When power fails, springs with 211 N in all clamp this disc between a fixed steel plate and a steel armature, and it must then hold a motor shaft against at least 2.5 N m at a friction of 0.28, and survive 4 N m. From the plate's rubbing face, the plate reaches 3 mm forward with a 34 mm bore, and a steel hub on the shaft runs from -7 to 2.5 mm with 18 teeth of module 1.25, 30 degree flanks, 23.75 mm over the tips and its last millimetre pointed. Three 6.4 mm spacers on a 59 mm circle stand round the disc and can be ground to suit a thickness of up to 3.5 mm; the disc spins free at up to 6000 rpm when released, and 20,000 are needed yearly.

The lining and the toothed carrier can be one piece of hot-pressed bakelite, since the teeth are lightly loaded. Both rubbing bands are faced afterwards, because thickness sets the brake's air gap.

For torque the band lies as far out as the spacers allow. The disc is 51.6 mm across, which leaves 0.5 mm to each spacer. The hub's teeth keep it within 0.1 mm of the axis, so it runs clear of the spacers. Only a band from 43 to 51 mm rubs, at a mean radius of 23.6 mm: 2 x 0.28 x 211 x 0.0236 = 2.8 N m. The rest is relieved by 0.3 mm.

The disc is 3 mm thick at the band. A 30 mm boss stands 2 mm into the plate's bore and lengthens the teeth. Its mouth is chamfered for the hub. Full teeth overlap by 2.5 mm, so 4 N m presses on them at about 7 MPa. Each flank has 0.07 mm of play, so the disc slides freely.

The part in FreeCAD (millimetres):

```python
"""Friction disc. Its boss stands in the fixed plate's bore, and takes the hub in by a chamfered mouth."""

import math
import FreeCAD as App
import Part
from FreeCAD import Vector

LINING_T = 3
LINING_D, LINING_BAND_BORE, LINING_RELIEF = 51.6, 43, 0.3  # only its outer band rubs; its rim clears the spacers by 0.5
LINING_BOSS_D, LINING_BOSS_H = 30, 2
SPLINES, SPLINE_MODULE, SPLINE_PLAY, SPLINE_LEAD = 18, 1.25, 0.07, 1  # 30 degree flanks; the play on both flanks gives 0.7 degree of lost motion
SPLINE_ROOT_R = (SPLINES - 1) * SPLINE_MODULE / 2


def tan(degrees):
    return math.tan(math.radians(degrees))


def turned(point, angle):
    x, y = point
    return App.Rotation(Vector(0, 0, 1), angle).multVec(Vector(x, y, 0))


def outline(points):
    """A closed outline."""
    return Part.Face(Part.makePolygon([*points, points[0]]))


def half_section(points):
    """A section of (r, z) points, to be revolved about z."""
    return outline([Vector(r, 0, z) for r, z in points])


def spline_outline(play=0):
    radius, half = SPLINES * SPLINE_MODULE / 2, math.pi * SPLINE_MODULE / 4 + play
    tip, root = SPLINE_MODULE / 2 + play, play - SPLINE_MODULE / 2
    tooth = [(radius + h, side * (half - h * tan(30))) for h, side in ((root, -1), (tip, -1), (tip, 1), (root, 1))]
    return outline([turned(p, 360 * k / SPLINES) for k in range(SPLINES) for p in tooth])


stock = 0

rim, band, relief, boss = LINING_D / 2, LINING_BAND_BORE / 2, LINING_RELIEF, LINING_BOSS_D / 2
face = [(band - relief, relief), (band + stock, -stock), (rim - relief - stock, -stock), (rim, relief)]
mouth = [(0, SPLINE_LEAD - LINING_BOSS_H), (SPLINE_ROOT_R, SPLINE_LEAD - LINING_BOSS_H), (SPLINE_ROOT_R + SPLINE_LEAD, -LINING_BOSS_H)]
section = half_section([*mouth, (boss, -LINING_BOSS_H), (boss + 0.4, relief), *face, *((r, LINING_T - z) for r, z in reversed(face)), (0, LINING_T - relief)])
disc = section.revolve(Vector(0, 0, 0), Vector(0, 0, 1), 360)

# the corner at the foot of the boss
foot = [e for e in disc.Edges if isinstance(e.Curve, Part.Circle) and abs(e.Curve.Radius - (boss + 0.4)) < 1e-3]
disc = disc.makeFillet(1, foot)

splines = spline_outline(SPLINE_PLAY).translated(Vector(0, 0, -LINING_T)).extrude(Vector(0, 0, 2 * LINING_T))
disc = disc.cut(splines)

result = disc
Part.show(result)
```
